In a small peristaltic pump, this part carries four rollers round a curved track and squeezes a silicone tube. Datum: pump axis, heights above the pump's face, mm.

- Shaft: 4 across, end at 11.5. A flat, 1.5 from the axis, covers its last 9. The part must not touch the pump's face.
- Rollers: 5 across, 4.8 long, bore 2.56, centred at height 5, axes at radius 6, 90 degrees apart. They must spin freely.
- Roller pins: hardware 2.5 x 12.
- Track: radius 9.6, from height 0 to 7.9, round the +Y half. The fixing must be reachable with the track in place.
- Load: up to 7 N on each of two rollers; 0.037 N m running, 0.2 peak.
- Humid, 37 °C.
- 600 a year.

The rollers' end play matters most, so the part is a one-piece spool: a single turned groove of 5 gives 4.8 rollers their 0.2. Two screwed discs would add their own errors.

At 18 across it clears the track by 0.6. The core is 6 across, 0.5 from the rollers. Below the groove is a 2 mm flange, above it a 5 mm hub. Pins slip through the flange (2.52) and are pressed only into the hub (2.48), so pressing cannot bend the flange onto the rollers.

The bore is 11 deep, and the shaft's end bottoms in it. That sets the gap over the pump's face to 0.5 without a gauge. A 2 mm vent lets the air out. An M2 set screw bears on the flat at height 9.5, above the track.

It is turned from 6061 bar, and the pin holes are reamed in line in one set-up.

CAD program (build123d, mm):

```python
"""Rotor. A spool in one piece: its turned groove sets the rollers' end play.

Origin: on the pump's axis, in the flange's underside, 0.5 above the pump's face.
BODY_T, GEARBOX_FACE and ROTOR_Z are heights above the underside of the pump's body, whose face is at BODY_T.
"""

import math
from build123d import *

ON = (Align.CENTER, Align.CENTER, Align.MIN)
LEAD = 0.3  # chamfer on the outer rims, and lead-in of the shaft's bore
BODY_T = 15
GEARBOX_FACE = 8.5
SHAFT_L = 18
SHAFT_SLIP = 4.02
ROTOR_D, CORE_D, FLANGE_T, ROLLER_GAP, HUB_T, ROTOR_PLAY, ROTOR_VENT = 18, 6, 2, 5, 5, 0.5, 2
ROTOR_H = FLANGE_T + ROLLER_GAP + HUB_T
ROTOR_Z = BODY_T + ROTOR_PLAY
ROTOR_BORE_L = GEARBOX_FACE + SHAFT_L - ROTOR_Z  # the shaft's end bottoms in the bore, which sets the rotor's height
ROTOR_SCREW_Z = FLANGE_T + ROLLER_GAP + 2
ROLLERS = 4
ROLLER_R = 6
PIN_HOLE = 2.48
PIN_LEAD = 0.3
PIN_SLIP = 2.52  # the pins slip through the thin flange and are pressed into the hub only, which lies on the anvil
ROLLER_ANGLES = [45 + k * 360 / ROLLERS for k in range(ROLLERS)]


def polar(r, angle):
    return r * math.cos(math.radians(angle)), r * math.sin(math.radians(angle))


def at_height(points, z, y=0):
    return [(px, py + y, z) for px, py in points]


def from_below(points, z, y=0):
    return [Location(p, (180, 0, 0)) for p in at_height(points, z, y)]


ROLLER_AT = [polar(ROLLER_R, a) for a in ROLLER_ANGLES]


def led_in(d, deep, lead=LEAD):
    CounterSinkHole(d / 2, d / 2 + lead, deep, 90)


with BuildPart() as rotor:
    Cylinder(ROTOR_D / 2, ROTOR_H, align=ON)
    chamfer(rotor.edges().filter_by(GeomType.CIRCLE), LEAD)
    with BuildSketch(Plane.XY.offset(FLANGE_T)):
        Circle(ROTOR_D / 2)
        Circle(CORE_D / 2, mode=Mode.SUBTRACT)
    extrude(amount=ROLLER_GAP, mode=Mode.SUBTRACT)
    with Locations(*from_below([(0, 0)], 0)):
        led_in(SHAFT_SLIP, ROTOR_BORE_L)
    Hole(ROTOR_VENT / 2)
    with Locations(*from_below(ROLLER_AT, 0)):
        Hole(PIN_HOLE / 2, ROTOR_H)
        led_in(PIN_SLIP, FLANGE_T, PIN_LEAD)
    with Locations(Location((0, ROTOR_D / 2, ROTOR_SCREW_Z), (-90, 0, 0))):
        Hole(2 / 2, ROTOR_D / 2)

result = rotor.part
```
